A safety switch senses the door on a wind turbine's tubular foot: taking the door off brakes the rotor. Please design what holds that switch to the inside of the tube.

The tube's bore is 483 mm. The switch hangs under a level face at the height of the door opening's top edge, on the opening's centre line, with its plunger pointing outward at the door. Its body is 49 mm long, 40 wide and 16 high. Two M5 screws come up through it from below, 25 mm apart and 22 mm in from the wall.

Wiring and switchgear begin about 80 mm in from the wall. The plunger's push is light, but the switch must not shift, or the brake signal fails. Damp air, 300 a year.

A small flat shelf does this job: S235 plate, 6 mm thick, laser cut and welded to the wall, so the shelf itself can't work loose and move the switch.

It is 40 mm wide, the same as the switch, and reaches about 40 mm in. That leaves 18 mm of plate beyond the screws and stays well short of the wiring. The switch's tail overhangs the shelf, which is harmless because both screws sit within it.

The outer end is cut to a 241.4 mm radius, 0.1 mm less than the bore's. It therefore beds along its full width for the weld and sets itself square to the door.

The two holes are tapped M5. At 6 mm they give about seven turns of thread, so the fitter needs no nut above the shelf. Nothing else locks the two screws on a mast that shakes, so they go in with medium thread locker. The stay is galvanised together with the tube, with its threads masked.

CAD program (FreeCAD, mm):

```python
"""Switch stay, drawn upside down: the switch sits on the face at z = 0, and +z points down once the stay is welded in.

+x points to the door; x = 0 is the wall at the shelf's two outer corners.
"""

import math
import FreeCAD as App
import Part
from FreeCAD import Vector

FOOT_D = 508
STUB_WALL = 12.5
WELD_PLAY = 0.2
STAY_T = 6
DOOR_SWITCH = (49, 40, 16)
SWITCH_SCREWS = (22, 25)
SWITCH_STAY_L = 40
SWITCH_STAY_X = math.sqrt((FOOT_D / 2 - STUB_WALL) ** 2 - (DOOR_SWITCH[1] / 2) ** 2)
SWITCH_HOLES = [Vector(-SWITCH_SCREWS[0], side * SWITCH_SCREWS[1] / 2, -STAY_T) for side in (-1, 1)]

half_w = DOOR_SWITCH[1] / 2
end_r = (FOOT_D - WELD_PLAY) / 2 - STUB_WALL
corner_x = math.sqrt(end_r ** 2 - half_w ** 2) - SWITCH_STAY_X

sides = Part.makePolygon([
    Vector(corner_x, half_w, -STAY_T),
    Vector(-SWITCH_STAY_L, half_w, -STAY_T),
    Vector(-SWITCH_STAY_L, -half_w, -STAY_T),
    Vector(corner_x, -half_w, -STAY_T),
])
end = Part.Arc(
    Vector(corner_x, -half_w, -STAY_T),
    Vector(end_r - SWITCH_STAY_X, 0, -STAY_T),
    Vector(corner_x, half_w, -STAY_T),
).toShape()  # its end follows the stub's bore
part = Part.Face(Part.Wire(sides.Edges + [end])).extrude(Vector(0, 0, STAY_T))

for pos in SWITCH_HOLES:
    part = part.cut(Part.makeCylinder(5 / 2, STAY_T, pos))  # M5

result = part
Part.show(result)
```
